Each power connector in our battery case needs a bracket that ties it to the rear panel. A plug pushes it inwards with 100 N and pulls it outwards with 70 N, along the connector's centre line.

Measure from the line where the connector's flat side meets the panel's inner face, at mid-height. The connector is 15.8 mm thick, so its centre line runs 7.9 mm to one side of that line; the bracket has the other side to itself. The connector is 36.6 mm high and reaches 46.5 mm in from the panel. Two M3 screws pass through it sideways at mid-height, 20.5 and 39.6 mm from the panel. On the bracket's side the panel has two holes for M4 screws, put in from outside, 8.6 mm from the line and 13 mm above and below mid-height. Keep within 20 mm of the line on that side and 25 mm above and below.

4,000 a year, indoors.

The plug's force runs 7.9 + 8.6 = 16.5 mm beside the panel screws, so the bracket's foot bends. At 100 N the moment at the screws is 1,650 N·mm. With a foot 40 mm high, less two 5.4 mm holes, 2 mm steel sees 85 MPa. Sheet of 1.5 mm would see 151, and I allow 120 for a load that comes with every plugging.

The part is a plain angle in DC01: a foot 16 mm wide on the panel and a leg 46 mm long beside the connector. The leg has two 3.6 mm holes for the M3 screws. The foot carries two M4 clinch nuts, since its screws come from outside. Free corners are rounded to 3 mm.

It is laser cut and bent once. The nut holes end less than 3 mm from the bend and would be pulled out of round, so they are drilled after bending. Then it is tumbled and powder coated, with the threads masked.

The part in CadQuery (millimetres):

```python
"""Connector bracket. Its origin is the heel, between panel and connector."""

import cadquery as cq

MEDIUM, THICK, R = 1.5, 2, 1.2  # two sheets, and the inside bend radius
CORNER_R = 3  # free corners of the small pieces
M3_CLEAR = 3.6
M4_NUT_HOLE = 5.4
SOCKET_T = 15.8
SOCKET_HOLES_Y = (22, 41.1)
BRACKET_W, BRACKET_L, BRACKET_H = 16, 46, 40
BRACKET_SCREW_X, BRACKET_SCREW_Z = 16.5, 13
SIDES = (-1, 1)
BRACKET_M4 = [(BRACKET_SCREW_X - SOCKET_T / 2, k * BRACKET_SCREW_Z) for k in SIDES]
BRACKET_M3 = [(y - MEDIUM, 0) for y in SOCKET_HOLES_Y]

bracket = (
    cq.Workplane("XY")
    .polyline([
        (0, 0),
        (BRACKET_W, 0),
        (BRACKET_W, THICK),
        (THICK, THICK),
        (THICK, BRACKET_L),
        (0, BRACKET_L),
    ])
    .close()
    .extrude(BRACKET_H / 2, both=True)
)

# the bend, inside and outside
bracket = (
    bracket.edges("|Z")
    .edges(cq.selectors.NearestToPointSelector((THICK, THICK, 0)))
    .fillet(R)
)
bracket = bracket.edges("|Z and <X and <Y").fillet(R + THICK)

# free corners
bracket = bracket.edges("(|X and >Y) or (|Y and >X)").fillet(CORNER_R)

# M4 nuts in the foot, M3 screws in the upright
bracket = (
    bracket.copyWorkplane(cq.Workplane("XZ"))
    .pushPoints(BRACKET_M4)
    .hole(M4_NUT_HOLE, THICK)
)
bracket = (
    bracket.copyWorkplane(cq.Workplane("YZ", origin=(THICK, 0, 0)))
    .pushPoints(BRACKET_M3)
    .hole(M3_CLEAR, THICK)
)

result = bracket
```
